When the lid of a bench spectrophotometer slides back, this panel hides it, keeps it down and ends its 148 mm travel; 3,000 are needed a year. In mm from the case's middle and the table, it fills a recess of up to x -201 to 0 and y 10 to 203, whose floor has a radius of 1,230.8 about y 150, z -1,026, beside a lift-off panel right of x 0, whose side wall has a notch 17.6 wide at y 40, open below and up to z 203.3. The lid's top runs at radius 1,230 with a 1.2 thick friction strip on it, its straight rear end must stop at y 192 against a push of 6 N, and its track lies at radius 1,223; the deck offers screw holes from below at (-180,195.6) and (-20,195.6), a pad at (7,40), z 201, and a 25.6 long slot at (-194,28) under its frame, whose underside has radius 1,231.5.

One moulding can be cover, hold-down and stop at once, so I make it in PC-ABS V0 with a crowned skin of 2.5 mm.

Three ribs run front to back underneath and end 0.8 mm above the lid. They squeeze the friction strip by a third, and beneath the panel the lid can lift no further than that gap. When it is shut, though, only the last 34 mm of its 211 mm lie there, so its front can be tipped up by as much as 0.8 x 211 / 34 = 5 mm.

Two bosses, about 6.5 mm across, reach down to the track at the rear. The screws from below enter them, and the lid's end strikes them. They are 160 mm apart, so the lid stops square. One may take nearly all of the 6 N, but each is held at both ends, by the skin and by its screw.

The front corners need holding without a visible screw. On the left a tongue 24 mm long and 1.2 mm thick reaches about 2.5 mm under the deck's frame. On the right a 2 mm tab passes beneath the lift-off panel, which hides its screw.

The model, in FreeCAD:

```python
"""Guide panel."""

from math import asin, cos, degrees, radians, sqrt, tan

import FreeCAD as App
import Part
from FreeCAD import Vector

FIELD = (201, 203, 2900, 5)  # inside the deck's frame
WIDEST_Y = 230
SKIN = 2.5
ARC_R, APEX_Y, APEX_Z = 1230, 150, 204  # the arc on which the lid runs; levels are measured from it
ARC_CENTRE = Vector(0, APEX_Y, APEX_Z - ARC_R)
FRAME, BEZEL, TRACK, CROWN = 4, 0.8, -7, 9  # levels
PANEL_Y = 10
GUIDE_BOSSES, GUIDE_TAB, TAB_W = [(-180, 195.6), (-20, 195.6)], (7, 40), 16
TONGUE = App.Placement(Vector(-194, 28, 0), App.Rotation(Vector(0, 0, 1), 4))
TONGUE_REACH = 2.8  # from the panel's side; about 2.5 of it lies under the deck's frame
CLEAR, PILOT = 3.4, 2.4  # for M3 and 2.9 screws
X_AXIS, Z_AXIS = Vector(1, 0, 0), Vector(0, 0, 1)


def arc_z(y, level=0):
    return ARC_CENTRE.z + sqrt((ARC_R + level) ** 2 - (y - APEX_Y) ** 2)


TAB_Z = round(arc_z(GUIDE_TAB[1], BEZEL) + 1)


def plan(inset, z):
    """The rear left part of the field's outline, at height z."""
    half, rear, flank, r_rear = FIELD
    flank_x, corner_y = flank - half, rear - r_rear
    turn = asin((WIDEST_Y - corner_y) / (flank - r_rear))
    corner_x = flank_x - (flank - r_rear) * cos(turn)
    meet = 180 + degrees(turn)
    corner = Part.makeCircle(r_rear - inset, Vector(corner_x, corner_y, z), Z_AXIS, 90, meet)
    side = Part.makeCircle(flank - inset, Vector(flank_x, WIDEST_Y, z), Z_AXIS, meet, 185)
    start = corner.valueAt(corner.FirstParameter)
    end = side.valueAt(side.LastParameter)
    rear_right, front_right = Vector(20, start.y, z), Vector(20, end.y, z)
    return Part.Wire([
        Part.makeLine(rear_right, start),
        corner,
        side,
        Part.makeLine(end, front_right),
        Part.makeLine(front_right, rear_right),
    ])


def rect(x0, x1, y0, y1, z):
    return Part.makePolygon([
        Vector(x0, y0, z), Vector(x1, y0, z), Vector(x1, y1, z), Vector(x0, y1, z), Vector(x0, y0, z)
    ])


def prism(x0, x1, y0, y1, z0, z1, draft):
    """A rectangular block from z0 to z1; it narrows toward z1."""
    d = abs(z1 - z0) * tan(radians(draft))
    return Part.makeLoft([rect(x0, x1, y0, y1, z0), rect(x0 + d, x1 - d, y0 + d, y1 - d, z1)], True, True)


def below(level):
    """All that lies under a level of the top's arc."""
    start, middle, end = [Vector(-340, y, arc_z(y, level)) for y in (-320, 0, 320)]
    arc = Part.Arc(start, middle, end).toShape()
    base = Part.makePolygon([end, Vector(-340, 320, 0), Vector(-340, -320, 0), start])
    return Part.Face(Part.Wire([arc] + base.Edges)).extrude(Vector(680, 0, 0))


def crown(depth):
    """All that lies just under the crowned top of the rear panels."""
    edge, middle, half = ARC_R + FRAME - depth, ARC_R + CROWN - depth, FIELD[0] + 2
    left, right = ARC_CENTRE + Vector(-half, 0, edge), ARC_CENTRE + Vector(half, 0, edge)
    top = Part.BezierCurve()
    top.setPoles([left, ARC_CENTRE + Vector(0, 0, 2 * middle - edge), right])
    base = Part.makePolygon([right, right - Vector(0, 0, 30), left - Vector(0, 0, 30), left])
    face = Part.Face(Part.Wire([top.toShape()] + base.Edges))
    face.rotate(ARC_CENTRE, X_AXIS, -4)
    return face.revolve(ARC_CENTRE, X_AXIS, 14)


def panel_form(depth):
    z0, z1, draft = 192, 220, 1
    taper = (z1 - z0) * tan(radians(draft))
    field = Part.makeLoft([plan(depth, z0), plan(depth + taper, z1)], True, True)
    block = prism(-300, -0.1 - depth, PANEL_Y + depth, 300, z0, z1, draft)
    return field.common(block).common(crown(depth))


part = panel_form(0).cut(panel_form(SKIN))

for x in (-165, -98, -31):  # ribs that hold the lid down
    rib = prism(x - 0.7, x + 0.7, PANEL_Y + 1.5, 201, 215, 195, 0.5)
    part = part.fuse(rib.common(crown(1)))
part = part.removeSplitter().cut(below(BEZEL))

for x, y in GUIDE_BOSSES:  # they also stop the lid
    boss = Part.makeCone(6.5 / 2, 6.5 / 2 + 25 * tan(radians(0.5)), 25, Vector(x, y, 190))
    part = part.fuse(boss.common(crown(1)).cut(below(TRACK)))
for x, y in GUIDE_BOSSES:
    part = part.cut(Part.makeCylinder(PILOT / 2, APEX_Z + 2 - 190, Vector(x, y, 190)))

tab = Part.makeBox(14, TAB_W, 2, Vector(-2, GUIDE_TAB[1] - TAB_W / 2, TAB_Z))
tab = tab.makeFillet(1, [e for e in tab.Edges if e.BoundBox.ZLength > 1])
part = part.fuse(tab)

tongue = Part.makeBox(TONGUE_REACH + 2, 24, 20, Vector(-TONGUE_REACH, -12, 190))
tongue = tongue.transformed(TONGUE.toMatrix())
part = part.fuse(tongue.common(below(FRAME - SKIN - 0.1)).cut(below(0.2)))

part = part.cut(Part.makeCylinder(CLEAR / 2, 2, Vector(GUIDE_TAB[0], GUIDE_TAB[1], TAB_Z)))

result = part.removeSplitter()
Part.show(result)
```
